- Presses on the back of a drive belt to keep it tight; one on each side of a robot, 300 a year.
- Datum: the roller's axis, at the middle of the belt.
- Belt: 21 mm wide, turned through 25° by the roller. Its tension is 800 N at rest and 2.9 kN at peak, so the roller feels up to 2 × 2,900 × sin 12.3° = 1.24 kN. About 40 rpm.
- Bearings: two 6805 (25 × 37 × 7 mm). The pin holds their outer faces 28 mm apart, and the outer rings turn with the roller.
- Room: a sheet wall 42.5 mm from the axis; a plate 22 mm outboard of the belt's middle.
- The belt's cord lasts longer on a large radius.

Belt life asks for a large roller and the wall limits it, so I choose 75 mm diameter, which leaves 5 mm. A length of 28 mm suits the bearing spacing and gives the 21 mm belt 3.5 mm to wander on each side.

It is turned from 6061-T6 bar and left bare. Because the outer rings rotate under load, they need a press fit: both seats are 36.98 mm for the 37 mm rings. Between them a shoulder with a 34 mm bore stops each bearing at its depth. One seat is turned with the outside; the roller is then reversed in soft jaws for the other.

Eight 12 mm holes on a 56 mm circle take out 8 × 113 × 28 = 25 cm³, about 68 g. They leave 3.5 mm of metal under the belt and as much around the bearings.

CAD program (CadQuery, mm):

```python
"""Idler roller. z runs outboard along its axis from the inboard end; the belt's middle is at z = 14."""

import cadquery as cq

LEAD_IN = 0.5
IDLER_D = 75
IDLER_L = 28
IDLER_BEARING_W = 7
IDLER_SEAT_D = 36.98
IDLER_WAIST = 34
IDLER_WINDOW, IDLER_WINDOW_PCD = 12, 56


def bush(bore, diameter, length, edge=LEAD_IN):
    """A ring with all its edges broken."""
    a, b = bore / 2, diameter / 2
    return (
        cq.Workplane("XZ")
        .polyline([(a, edge), (a + edge, 0), (b - edge, 0), (b, edge), (b, length - edge), (b - edge, length), (a + edge, length), (a, length - edge)])
        .close()
        .revolve(360, (0, 0, 0), (0, 1, 0))
    )


# The waist between the two bearing seats
waist = (
    cq.Workplane("XY", origin=(0, 0, IDLER_BEARING_W))
    .circle(IDLER_SEAT_D / 2 + 1)
    .circle(IDLER_WAIST / 2)
    .extrude(IDLER_L - 2 * IDLER_BEARING_W)
)

roller = (
    bush(IDLER_SEAT_D, IDLER_D, IDLER_L)
    .union(waist)
    .faces(">Z")
    .workplane(origin=(0, 0, 0))
    .polarArray(IDLER_WINDOW_PCD / 2, 0, 360, 8)
    .hole(IDLER_WINDOW)
)

result = roller
```
